Inside a flexible gear cup, six M2.5 screws of class 12.9 hold the cup's boss to an output flange and pass a peak of 13 N m. We need a part between their heads and the boss that spreads the force. The boss is 23 mm across with an 11 mm bore. The screws stand on a 17 mm circle at 30° and every 60° from there. Two 2.5 mm dowels on the same circle, at 0 and 180°, end 0.2 mm below the boss's face and must not be able to creep out. A 10.995 mm spigot comes through the bore and stands 1 mm beyond the face. A wave generator turns 4.5 mm from the boss's face, and the 2.5 mm high heads have to fit in that space as well. It runs in grease; 1,200 are needed a year.

A flat ring does both jobs: it bridges the screws, and where it has no holes it covers the dowels. It is 23 mm across like the boss, with an 11.4 mm bore that clears the spigot by 0.2 mm all round. The six holes are 2.7 mm, so each 4.5 mm head lies wholly on the ring.

The thickness has to suit the space. At 1.21 mm of sheet, ring and heads take 3.7 mm and leave 0.8 mm to the turning wave generator.

An M2.5 screw of that class can pull about 2.5 kN. Its head bears on some 10 mm², which is 250 N/mm², so I choose C45 steel. With every feature running straight through a flat sheet, a laser cuts it in one go without a tool, and tumbling breaks the edges.

CAD program (CadQuery, mm):

```python
"""Clamp ring A. Spreads the screws' force over the cup's boss, and shuts its dowels in"""

import cadquery as cq

cup_boss_bore, cup_boss_od = 11, 23
clamp_ring = 1.21  # sheet thickness
cup_screws_circle, cup_screws_count, cup_screws_first = 17, 6, 30
clear = 2.7

bore = cup_boss_bore + 0.4

washer = (
    cq.Workplane("XY")
    .circle(cup_boss_od / 2)
    .circle(bore / 2)
    .extrude(clamp_ring)
    .polarArray(cup_screws_circle / 2, cup_screws_first, 360, cup_screws_count)
    .circle(clear / 2)
    .cutBlind(clamp_ring)
)

result = washer
```
